Each lift-off panel of a washed-down electrical cabinet must seal to IP65, pulled shut by only two hand latches, which together give about 360 N. The panel is 424 x 514 mm; behind it, 4 mm away when shut, lies a flat frame whose window is 366 x 460 mm about the same middle, with notches for the panel's hooks that reach 191.5 mm to each side. 360 a year, and the panel comes off often for service.

Two latches have to close almost 1.8 m of seal, so low pressure decides the material. I choose soft closed-cell silicone sponge, cut from self-adhesive sheet and stuck to the panel, where it can be wiped and inspected when the panel is off.

The sheet is 6 mm thick and is squeezed to 4, a third, which takes up some bow in thin sheet metal. At about 25 kPa, a band 8 mm wide and 1,796 mm long needs 0.025 x 8 x 1,796 = 359 N, or 180 N a latch. A wider band would overload them.

The outline is 412 x 502 mm, 6 mm inside the panel's edge all round. Its inner edge lies 198 mm from the middle, 6.5 mm outside the hook notches, so they open only into the dry side.

CAD program (CadQuery, mm):

```python
"""Panel seal. Soft closed-cell silicone sponge, squeezed from 6 to 4 by 25 kPa, or 180 N a latch.

The origin lies 259 below the panel's middle, y points up, and the face at z = 6 is stuck to the panel."""

import cadquery as cq

FLOOR_Z = 119
FLOOR_T = 6
LEDGE_Z = 643
WALL_Z = FLOOR_Z + FLOOR_T
WALL_H = LEDGE_Z - WALL_Z
PANEL_W = 424
SEAL_T = 6
SEAL_W = 8


def oblong(w, h, radius, x=0, y=0):
    return (
        cq.Workplane("XY", origin=(x, y, 0))
        .rect(w, h)
        .extrude(SEAL_T)
        .edges("|Z")
        .fillet(radius)
    )


outline = oblong(PANEL_W - 12, WALL_H - 16, 12, 0, WALL_H / 2)
window = oblong(PANEL_W - 12 - 2 * SEAL_W, WALL_H - 16 - 2 * SEAL_W, 4, 0, WALL_H / 2)

result = outline.cut(window)
```
